- Pivot eye in a scissor-lift arm: it holds the plain bearings in which a 30 mm pin turns.
- The arm is an 80 × 40 × 5 tube of S355 steel with a 48 mm hole straight through both 40 mm apart side faces; the eye sits there.
- Bearings: two dry flanged bushes per eye, 34 mm outside, 16 mm long including a 2 mm flange of 42 mm diameter. A bend of 2 mm radius lies under each flange.
- The bushed eye turns between faces 55 mm apart, which also have to leave room for a 2 mm shim pack on each side.
- Worst load: 14 kN across the pin, swinging slowly through up to 37 degrees.
- Both bushes must line up after welding.
- Six eyes per vehicle, 180 a year.

The width comes first. Between its neighbours' faces, 55 mm less two shim packs leaves 51. With two 2 mm flanges and 0.5 mm of play on each side, the eye itself is 46 mm long. It stands 3 mm out of the arm on both sides, which gives the weld a ledge.

Outside it is 47.9 mm, to slip into the 48 mm hole; inside it ends up at 34 mm for the bushes. The wall of 7 mm that this leaves keeps the bore round under load and replaces the metal drilled out of the arm. Flange and bend carry none of the load, which leaves 12 mm of each bush. The bushes see 14 kN on 2 × 30 × 12 mm, or 19 MPa, which is light for this type.

I turn it from S355 tube, the arm's own grade. Welding will pull the bore, so it is finished only after the eye is in its arm, both seats in one pass. An eye turned to 34 mm would have no metal left for that pass, so the bore is turned to 32 mm, which leaves 1 mm all round. Chamfers of 3 mm make its mouths 38 mm wide. Boring leaves 2 mm of each chamfer, which clears the bend under the flanges, so these sit flat.

CAD program (build123d, mm):

```python
"""Bush boss."""

from build123d import *

EDGE = 0.5
BUSH_BEND = 2
BUSH = (30, 34, 16, 42)
BOSS_D, BOSS_L = 48, 46
BORE_STOCK = 1  # all round; bored out to the bushes' seats once the eye is welded into its arm


def stairs(steps, inside=False, edge=EDGE):
    """Radius and z along turned steps (diameter, from, to); open edges are chamfered."""
    points, way = [], 1 if inside else -1
    for k, (d, z0, z1) in enumerate(steps):
        for z, into, next_to in ((z0, 1, k - 1), (z1, -1, k + 1)):
            drop = way * (steps[next_to][0] - d) / 2 if 0 <= next_to < len(steps) else 10
            if d and drop > 2 * edge:
                points += [(d / 2 + way * edge, z), (d / 2, z + into * edge)][::into]
            else:
                points.append((d / 2, z))
    return points


def half_section(outside, inside=None, edge=EDGE, mouth=None):
    """The section that a turned piece is revolved from; mouth: the bore's own chamfer."""
    inside = inside or [(0, outside[0][1], outside[-1][2])]
    with BuildSketch(Plane.XZ) as section:
        Polygon(*stairs(outside, False, edge), *stairs(inside, True, mouth or edge)[::-1], align=None)
    return section.sketch


BUSH_BOSS = [(BOSS_D - 0.1, -BOSS_L / 2, BOSS_L / 2)], [(BUSH[1] - 2 * BORE_STOCK, -BOSS_L / 2, BOSS_L / 2)]

with BuildPart() as boss:
    revolve(half_section(*BUSH_BOSS, mouth=BUSH_BEND + BORE_STOCK), axis=Axis.Z)  # boring leaves BUSH_BEND of the chamfer

result = boss.part
```
